We need a cover for each track of an indoor robot, 120,000 a year, half for each side; the sides are mirror images. With x outward from the robot's middle, y from mid-wheelbase and z from the floor, the track fills x 22 to 49, y ±51.3 and z 0 to 32.3, and a frame plate of 12.6 radius round the wheel axes (y ±35, z 16) stands at x 17.8 to 19.8, with lugs, for 2 mm screws, topping out at z 28.7, x 14.9, y ±16.6. Outer wheel bearings are 14.6 mm discs, 1.2 thick, on x 51.6 at y ±35, z 17, each with a 5.8 bush reaching inward 1 mm lower and pushing up with 10 N; above, a round head turns about x = y = 0, its flat foot 40 in radius at z 34.8 and its ball 45 in radius about z 55.5. A deck, z 32.1 to 34.3, lies between the two covers; its edge, bevelled from x 17.7, z 32.2 to x 19.7, z 34, rests on the cover's inner shoulder, where a leaning hand may put 50 N.

The interfaces are symmetrical front to rear, so I keep the whole shape symmetrical too. Turned half round, the same piece serves the other side, and one mould makes all 120,000.

It is white ABS: a 1.5 mm thick roof of 24 mm radius with a round nose at each end. The noses stop at z = 16, which leaves the track free to meet a step, while the outer side runs down to about 4 mm above the floor.

The head needs a dish, 40.4 mm in radius at z = 34.3 and flared by 30 degrees. Its floor is 1.1 mm thick and stays 0.9 mm above the track, so the track can't touch the head.

The bearing discs sit in 14.8 mm recesses in two raised rings. The bush bears on 1.4 mm of wall: 10 N / (5.8 x 1.4) = 1.2 MPa.

Two lugs, 1.2 mm thick, rest on the frame's lugs and pass the shoulder load on.

The model, in build123d:

```python
"""Fender."""

import functools
import math
from build123d import *

X = Vector(1, 0, 0)
Z = Vector(0, 0, 1)
SIDES = (1, -1)
FAR = 200  # longer than any piece
DRAFT, DEEP_DRAFT = 1, 0.6
WALL, THIN_WALL = 1.5, 1.2
GAP = 0.1  # seam between two mouldings
CLEAR = 2.3
BOSS = 4.4
TRACK_X, AXLE_Y, AXLE_Z = 35.5, 35, 16
POD_IN, POD_OUT = 17.8, 54
FENDER_R, FENDER_Y, SKIRT_Z, FENDER_BLEND, INNER_BLEND = 24, 33, 16, 4, 2
SEAT_R, SEAT_FLARE, SEAT_T = 40.4, 30, 1.1  # the dish in which the head turns
SIDE_IN, SIDE_OUT, RECESS_TOP, RECESS_HALF = 50.2, 52.2, 29.6, 29
RING_Z, RING_R, RING_ROUND = 17, 13.3, 1.5
CAP_D = 14.6
CAP_SEAT = 51.6
CAP_ROUND = 1.3
RELIEF_FOOT, RELIEF_TOP, RELIEF_Z, RELIEF_H = (30, 16), (24.5, 13.6), (11.3, 20.5), 1.6  # the trapezoid; lower and upper widths
RELIEF_CORNER, RELIEF_ROUND = 1.5, 0.5
FRAME_T, FRAME_R = 2, 12.6
BUSH_D = 5.8
LUG_X = 14.9
LUG_Y = 16.6
LUG_Z = AXLE_Z + FRAME_R + GAP
DECK_Z = 34.3


def tan(degrees):
    return math.tan(math.radians(degrees))


def pins(spots, way, d, length, draft=DRAFT, mode=Mode.ADD):
    """Round bosses from each spot along way, d across at the spot and narrowing by the draft."""
    with Locations(*[Plane(spot, z_dir=way) for spot in spots]):
        foot = (Align.CENTER, Align.CENTER, Align.MIN)
        if draft:
            Cone(d / 2, d / 2 - length * tan(draft), length, align=foot, mode=mode)
        else:
            Cylinder(d / 2, length, align=foot, mode=mode)


def holes(spots, way, d, length, draft=0):
    pins(spots, way, d, length, draft, Mode.SUBTRACT)


def block(x, y, z, mode=Mode.ADD):
    """A box between two values on each axis."""
    with Locations((sum(x) / 2, sum(y) / 2, sum(z) / 2)):
        Box(abs(x[1] - x[0]), abs(y[1] - y[0]), abs(z[1] - z[0]), mode=mode)


def outline(*corners, mode=Mode.ADD):
    """A polygon in the sketch at hand."""
    turn = sum(a[0] * b[1] - a[1] * b[0] for a, b in zip(corners, corners[1:] + corners[:1]))
    Polygon(*(corners if turn > 0 else corners[::-1]), align=None, mode=mode)


def both(*corners):
    """The right half of an outline, completed by its mirror image."""
    return (*corners, *[(-u, v) for u, v in corners[::-1]])


def at_x(x, spots):
    return [(x, y, z) for y, z in spots]


def at_z(z, spots):
    return [(x, y, z) for x, y in spots]


ALL = (-FAR, FAR)
WHEELS, RINGS = [[(y, z) for y in (-AXLE_Y, AXLE_Y)] for z in (AXLE_Z, RING_Z)]
FENDER_SCREWS = [(LUG_X, s * LUG_Y) for s in SIDES]


def capsule(radius, blend=0):
    """The fender's roof and its two noses, above the skirt; blend rounds it into the outer side."""
    with BuildPart() as roof:
        with BuildSketch(Plane.XZ.offset(FENDER_Y)) as section:
            with Locations((TRACK_X, SKIRT_Z)):
                Circle(radius)
            outline((POD_IN - 1, SKIRT_Z), (POD_OUT, SKIRT_Z), (POD_OUT, FAR), (POD_IN - 1, FAR), mode=Mode.INTERSECT)
            if blend:
                fillet(section.vertices().group_by(Axis.X)[-1].sort_by(Axis.Y)[-1], blend)
        extrude(amount=-2 * FENDER_Y)
        nose = revolve(section.sketch, Axis((0, -FENDER_Y, SKIRT_Z), X), 90)
        mirror(nose, Plane.XZ)
    return roof.part


def frame_window():
    """The opening in the fender's inner side."""
    with BuildSketch(Plane.YZ) as window:
        with Locations((0, AXLE_Z)):
            SlotCenterToCenter(2 * AXLE_Y, 2 * (FRAME_R + GAP))
            Rectangle(2 * (AXLE_Y + FRAME_R + GAP), AXLE_Z, align=(Align.CENTER, Align.MAX))
    return window.sketch


def bowl_room(wall=0):
    """The dish in which the head turns, with a wall round it."""
    floor, foot = DECK_Z - wall, SEAT_R + wall * tan(45 - SEAT_FLARE / 2)
    with BuildPart() as room:
        with BuildSketch(Plane.YZ):
            outline((0, floor), (foot, floor), (foot + FENDER_R * tan(SEAT_FLARE), floor + FENDER_R), (0, floor + FENDER_R))
        revolve(axis=Axis.Z)
    return room.part


def fender_room(wall):
    """The room over the track, open downward; the floor of the dish parts it from the head."""
    lean = FAR * tan(DEEP_DRAFT)
    inner, outer = POD_IN + wall, SIDE_IN + WALL - wall
    with BuildPart() as room:
        add(capsule(FENDER_R - wall))
        block(ALL, ALL, (0, SKIRT_Z))
        with BuildSketch(Plane.XZ):
            outline((inner - lean, SKIRT_Z - FAR), (outer + lean, SKIRT_Z - FAR), (outer - lean, SKIRT_Z + FAR), (inner + lean, SKIRT_Z + FAR))
        extrude(amount=FAR / 2, both=True, mode=Mode.INTERSECT)
        add(bowl_room(SEAT_T * wall / WALL), mode=Mode.SUBTRACT)
    return room.part


@functools.cache
def make_fender():
    with BuildPart() as fender:
        add(capsule(FENDER_R, FENDER_BLEND))
        split(bisect_by=Plane((POD_IN, 0, SKIRT_Z), z_dir=(1, 0, -tan(DEEP_DRAFT))))
        fillet(fender.faces().sort_by(Axis.X)[0].edges().filter_by(lambda e: e.center().Z > SKIRT_Z + 1), INNER_BLEND)
        # side panel, sunk between two wheel rings
        block((SIDE_IN - 1, SIDE_OUT), (-AXLE_Y, AXLE_Y), (RING_Z - RING_R + GAP, SKIRT_Z))
        block((SIDE_OUT, FAR), (-RECESS_HALF, RECESS_HALF), (0, RECESS_TOP), Mode.SUBTRACT)
        with BuildPart() as rings:
            pins(at_x(SIDE_IN - 1, RINGS), X, 2 * RING_R, POD_OUT - SIDE_IN + 1 + GAP / 2, 0)
            fillet(rings.edges().filter_by(GeomType.CIRCLE).group_by(Axis.X)[-1], RING_ROUND)
        # raised trapezoid with round shoulders
        with BuildPart() as relief:
            for x, (lower, upper), inset in ((SIDE_OUT, RELIEF_FOOT, 0), (SIDE_OUT + RELIEF_H, RELIEF_TOP, 0.4)):
                with BuildSketch(Plane.YZ.offset(x)) as section:
                    outline(*both((lower / 2, RELIEF_Z[0] + inset), (upper / 2, RELIEF_Z[1] - inset)))
                    fillet(section.vertices().group_by(Axis.Y)[-1], RELIEF_CORNER)
            loft()
            fillet(relief.faces().sort_by(Axis.X)[-1].edges(), RELIEF_ROUND)
        add(fender_room(WALL), mode=Mode.SUBTRACT)
        # seats of the bearing discs and their bushes
        holes(at_x(CAP_SEAT, RINGS), X, CAP_D + 2 * GAP, 5)
        fillet(fender.edges().filter_by(GeomType.CIRCLE).filter_by(lambda e: abs(e.radius - CAP_D / 2 - GAP) < 0.01).group_by(Axis.X)[-1], CAP_ROUND)
        holes(at_x(CAP_SEAT, WHEELS), -X, BUSH_D + GAP, 3)
        # the inner side closes on the frame plate
        extrude(frame_window(), POD_IN + 2 * FRAME_T, mode=Mode.SUBTRACT)
        # two lugs under the deck
        pins(at_z(LUG_Z, FENDER_SCREWS), Z, BOSS, THIN_WALL, 0)
        for _, y in FENDER_SCREWS:
            block((LUG_X, POD_IN + 1), (y - BOSS / 2, y + BOSS / 2), (LUG_Z, LUG_Z + THIN_WALL))
        holes(at_z(LUG_Z, FENDER_SCREWS), Z, CLEAR, THIN_WALL)
        add(bowl_room(), mode=Mode.SUBTRACT)
    return fender.part


result = make_fender()
```
